In a robot's wrist joint, this part carries the gear's output to the next link. Datum: the gear's output face, plus = outward.

Gear: 36 mm bore, 50 mm outside, eight M3 threads on 44 mm, usable 6.5 mm deep. Next link: face at +5, recess 58 mm wide and 6.3 deep, eight M3 threads on 66 mm, and a radial M3 locking screw at +8.7, midway between two of them. Its M3 × 10 hexagon screws have 6 mm washers. They must be tightened from the side with a thin spanner, in the 3.5 mm gap before the joint's housing, which ends at -2. There is no room to withdraw them.

A 17 × 26 × 5 bearing sits from -6 to -1 with a wave spring behind it. A cable tube, 11.54 mm outside, is pressed in from 0 to +6.5. A sealing band of 73.6 mm bore laps the rim by 0.9 mm. Peak torque is 28 N m. 9,000 a year.

The awkward demand is joining two links whose screws can't be withdrawn. Eight keyhole slots solve it. Heads pass the 6.6 mm ends, a 12° twist brings the shanks into the 3.4 mm ends, and the spanner tightens them against a 3.5 mm flange.

The other fits are concentric, so the part is turned from 7075-T6 bar, then drilled and slotted. That alloy's hardness suits faces that washers rub at every swap.

A nose of 35.99 mm centres in the gear and holds the bearing in a 26.01 mm seat, 6 mm deep: 5 for the bearing and 1 for its spring. A ring pilot of 57.9 mm, 6 mm long, enters the next link by hand, and a 3.1 mm cross hole takes the locking screw. The cable tube presses into an 11.5 mm bore.

The gear screws' heads are sunk, with 3 mm gripped. At 2 kN each they hold 8 × 2,000 × 0.15 × 0.022 = 53 N m. A 1 mm step at the rim seats the band.

CAD program (CadQuery, mm):

```python
"""Small output flange. The gear's output face lies at z = -43.15, and outward is -z."""

from math import cos, dist, radians, sin
import cadquery as cq

CLEAR = {2: 2.4, 3: 3.4, 4: 4.5, 5: 5.5, 6: 6.6, 8: 9, 10: 11}
CENTRING = 0.005  # the nose's radius under the gear's bore's, and the bearing seat's over its outer ring's
COUPLING_SLIP = 0.05  # the ring pilot's radius under its recess's: the links are twisted together by hand
LEAD_IN = 0.4

port_r, out = 37.5, 48.15
m, screws, screw_r = 3, 8, 33
keyhole, twist, flange_t, pilot_r = 6.6, 12, 3.5, 29
gear_screws = 8
output_r, output_bore_r, output_screw_r = 25, 18, 22
hub_t, hub_grip, spigot_h = 5, 3, 1.5
bearing = (17, 26, 5)

BAND_STEP = (0.7, 1)  # the slide band's seat on each side of a coupling's gap: deep, long
PILOT_H = 6
PILOT_WALL = 3.5
RADIAL_SCREW = 3.7
RADIAL_HOLE = 3.1
RADIAL_SPOT = (6.2, 0.5)
BEARING_FLOAT = 1
AXLE_SEAT = 11.5
AXLE_GRIP = 6.5

# levels along the joint's axis
gear_face = hub_t - out
axle_end = -out - spigot_h
floor = axle_end + AXLE_GRIP
nose = floor + BEARING_FLOAT + bearing[2]
back = flange_t - out

band_r = port_r - BAND_STEP[0]
seat_r = bearing[1] / 2 + CENTRING
nose_r = output_bore_r - CENTRING
mouth = pilot_r - PILOT_WALL


def chamfered(corners):
    """Corners (r, z) or (r, z, chamfer) as plain points."""
    points = []
    for k, (r, z, *c) in enumerate(corners):
        near = [corners[k - 1][:2], corners[(k + 1) % len(corners)][:2]]
        points += [(r + (p[0] - r) * c[0] / dist(p, (r, z)), z + (p[1] - z) * c[0] / dist(p, (r, z))) for p in near] if c else [(r, z)]
    return points


output_flange_profile = [
    (AXLE_SEAT / 2, axle_end),
    (mouth, axle_end),
    (mouth, -out - PILOT_H, 0.3),
    (pilot_r - COUPLING_SLIP, -out - PILOT_H, LEAD_IN),
    (pilot_r - COUPLING_SLIP, -out),
    (port_r, -out, 0.3),
    (port_r, back - BAND_STEP[1]),
    (band_r, back - BAND_STEP[1]),
    (band_r, back),
    (output_r + 1.3, back),
    (output_r + 1.3, gear_face, LEAD_IN),
    (nose_r, gear_face),
    (nose_r, nose, LEAD_IN),
    (seat_r, nose, LEAD_IN),
    (seat_r, floor),
    (AXLE_SEAT / 2, floor, 0.3),
]

part = (
    cq.Workplane("XZ")
    .polyline(chamfered(output_flange_profile))
    .close()
    .revolve(360, (0, 0, 0), (0, 1, 0))
)

# Twist-lock slots: heads and washers pass the wide ends.
narrow = 180 / screws
part = (
    part.copyWorkplane(cq.Workplane("XY", origin=(0, 0, -out)))
    .polarArray(screw_r * cos(radians(twist / 2)), narrow + twist / 2, 360, screws)
    .slot2D(2 * screw_r * sin(radians(twist / 2)) + CLEAR[m], CLEAR[m], 90)
    .cutBlind(flange_t)
    .copyWorkplane(cq.Workplane("XY", origin=(0, 0, -out)))
    .polarArray(screw_r, narrow + twist, 360, screws)
    .circle(keyhole / 2)
    .cutBlind(flange_t)
)

# Even places on a circle, half a step off the x axis.
part = (
    part.copyWorkplane(cq.Workplane("YX", origin=(0, 0, axle_end)))
    .polarArray(output_screw_r, 180 / gear_screws, 360, gear_screws)
    .cboreHole(CLEAR[m], 2 * m, gear_face - hub_grip - axle_end, gear_face - axle_end)
)

# Takes the radial screw's end.
result = part.copyWorkplane(
    cq.Workplane("YZ", origin=(port_r - RADIAL_SPOT[1], 0, -out - RADIAL_SCREW))
).hole(RADIAL_HOLE, port_r / 2)
```
